- This is the left wall of an outdoor air conditioner's case, 750 high, and part of its load-bearing frame.
- Datum: bottom edge of the outer face at mid-depth; y toward the weather, z up.
- Floor and roof pans have flanges inside it: 3.2 rivets at z 9 and 741, y -55, -11 and 70.
- Door-mounting angle outside: rivets at y -79, z 77, 375 and 673, and at y -83, z 120 and 630. It passes up to 450 N.
- Inner wall, bedded in sealant: rivets at (y, z) (-41.5, 64), (-7.5, 330.4), (23.1, 523) and (50.1, 693.9). That wall has several bends.
- Front and rear panels: inner faces at y ±99.2; M4 screws 9 in from the outer face at z 52, 375 and 680. A gasket behind each panel is squeezed to 1 thick.
- An M4 earth stud is welded inside at y -55, z 365.
- Rain, -40 to 55 °C.

A flat sheet would need separate posts for the panel screws. I fold the wall into a channel instead: 0.8 mm galvanised steel, 750 mm high and 196.4 mm deep, with a 19.5 mm lip along the front and another along the rear. The lips stiffen the long edges and give the gaskets a flat seat. Each lip has three 6 mm holes for rivet nuts. The channel's depth leaves 1 mm to each panel for the squeezed gasket.

The mounting angle's 450 N spreads over five rivets, 90 N each, so 0.8 mm is enough.

Holes to the pans and the angle are 3.3 mm, tight on a 3.2 mm rivet, which also helps the earth path. The four to the inner wall are 4.2 mm, because that wall's bends add up their errors. The sealant behind closes the extra gap. Punching and bending use standard tools, and powder coat covers the outside. The eleven 3.3 mm holes, the six 6 mm holes and the earth stud are masked from it: a coat of 0.06 mm would narrow the holes to 3.18 and 5.88 mm, too small for the rivets and the rivet nuts, and would insulate the earth path.

The model, in FreeCAD:

```python
"""Left side. The origin lies on the outer face at mid-depth and mid-height, 375 above the brief's datum; x points into the case."""

import FreeCAD as App
import Part
from FreeCAD import Vector

HEIGHT, DEPTH = 750, 200  # of the case, over its front and rear panels
BOTTOM = 35  # the wall's bottom edge; PANEL_SCREW_Z, KNEE_Z and SHELF_Z are counted from 35 below it
TOP, MID = BOTTOM + HEIGHT, BOTTOM + HEIGHT / 2
T = 0.8
LIP, TAB = 19.5, 18  # return lips of the case; flanges of the inner sheets
EDGE = 9  # from the body's edges to screws and rivets
NUT_HEAD_T = 1
FRONT, REAR = -DEPTH / 2, DEPTH / 2
LIP_Y, REAR_LIP_Y = FRONT + T + NUT_HEAD_T, REAR - T - NUT_HEAD_T
PANEL_SCREW_Z = (87, MID, 715)
PAN_RIVET_Y = (-55, -11, 70)
RIVET_HOLE = 3.3
RIVET_WIDE = 4.2
NUT_HOLE = 6
FLANGE_RIVET_Y = -79
FLANGE_RIVETS = ((FLANGE_RIVET_Y, -298), (-83, -255), (FLANGE_RIVET_Y, 0), (-83, 255), (FLANGE_RIVET_Y, 298))
LEAN, KNEE_Y, KNEE_Z = 9, -19, 350
WALL_RIVETS = (17, 212, 385)
SHELF_Z = 108
SHELF_RIVET_Y = -41.5

WALL = App.Placement(Vector(0, KNEE_Y, KNEE_Z), App.Rotation(Vector(1, 0, 0), -LEAN))

SIDE_NUTS = [Vector(EDGE, y, z - MID) for y in (LIP_Y, REAR_LIP_Y) for z in PANEL_SCREW_Z]
BASE_RIVETS = [Vector(0, y, BOTTOM + EDGE - MID) for y in PAN_RIVET_Y]
ROOF_RIVETS = [Vector(0, y, TOP - EDGE - MID) for y in PAN_RIVET_Y]
WALL_RIVET_AT = [WALL.multVec(Vector(0, TAB / 2, along)) for along in WALL_RIVETS] + [Vector(0, SHELF_RIVET_Y, SHELF_Z - TAB / 2)]
WALL_SIDE_RIVETS = [place - Vector(0, 0, MID) for place in WALL_RIVET_AT]
SIDE_FLANGE_RIVETS = [Vector(0, y, z) for y, z in FLANGE_RIVETS]


def rounded_box(x, y, z, length, radius):
    """A box from x to length, centred on y and z, with its two upright edges at x rounded."""
    box = Part.makeBox(length - x, 2 * y, 2 * z, Vector(x, -y, -z))
    edges = [e for e in box.Edges if abs(e.CenterOfMass.x - x) < 1e-6 and abs(e.CenterOfMass.z) < 1e-6]
    return box.makeFillet(radius, edges)


def pierce(shape, places, d, axis, reach=4):
    """Holes along the axis, at the places given."""
    return shape.cut([Part.makeCylinder(d / 2, 2 * reach, place - axis * reach, axis) for place in places])


def make_left_side():
    outer = rounded_box(0, REAR_LIP_Y, HEIGHT / 2, LIP, 2 * T)
    inner = rounded_box(T, REAR_LIP_Y - T, HEIGHT / 2 + 1, LIP + 1, T)
    side = outer.cut(inner)
    side = pierce(side, BASE_RIVETS + ROOF_RIVETS + SIDE_FLANGE_RIVETS, RIVET_HOLE, Vector(1, 0, 0))
    side = pierce(side, WALL_SIDE_RIVETS, RIVET_WIDE, Vector(1, 0, 0))
    return pierce(side, SIDE_NUTS, NUT_HOLE, Vector(0, 1, 0))


result = make_left_side()
Part.show(result)
```
